An M6 screw, 80 mm long, runs lengthwise into the end of a plastic wall and holds a vehicle's drive module against it. Plastic will not hold the thread, so a separate nut sits in a pocket in the wall's face.

Requirements:

- The wall is HDPE, 16 mm thick; the screw runs along its mid-plane, 8 mm below the face.
- The pocket opens on one face only and must not break through the other.
- The screw's tip lies 74 mm inside the wall's end. The nut's centre is 64 mm from that end.
- Pull: up to 1.9 kN, when someone drags the handle outward. Pressure on the HDPE is to stay under 10 MPa.
- The fitter must be able to line the thread up with the screw from the open face.
- Two needed.

A round nut in a round pocket can turn until its thread meets the screw, and a router makes the pocket. It is sawn from 20 mm 6061 bar.

Its length is 14 mm, which leaves 2 mm of the 16 mm wall behind it. The pocket's floor must be flat: the point of a 20 mm twist drill is 6 mm long and would come through. Less the 33 mm² of the screw's hole, the HDPE then sees 1,900 / (20 × 14 − 33) = 7.7 MPa, inside the limit.

The M6 thread goes right across the diameter, 8 mm below the top face, where the screw runs. The screw's tip just reaches the far side, so 20 mm of thread engages. That is over three diameters, ample for aluminium.

A slot 2 mm wide and 1.5 mm deep crosses the top face in line with the thread. It takes a screwdriver, and it shows which way the thread points once the nut is in its pocket.

CAD program (CadQuery, mm):

```python
"""Barrel nut. The slot in its top, at z = 0, lies along its thread."""

import cadquery as cq

BARREL_D = 20
BARREL_L = 14
RIB_T = 16
THREAD_D = 6
BARREL_SLOT = (2, 1.5)

slot_width, slot_depth = BARREL_SLOT

thread = (
    cq.Workplane("YZ", origin=(0, 0, -RIB_T / 2))
    .circle(THREAD_D / 2)
    .extrude(BARREL_D, both=True)
)

nut = (
    cq.Workplane("XY")
    .circle(BARREL_D / 2)
    .extrude(-BARREL_L)
    .faces(">Z")
    .workplane()
    .rect(2 * BARREL_D, slot_width)
    .cutBlind(-slot_depth)
    .cut(thread)
)

result = nut
```
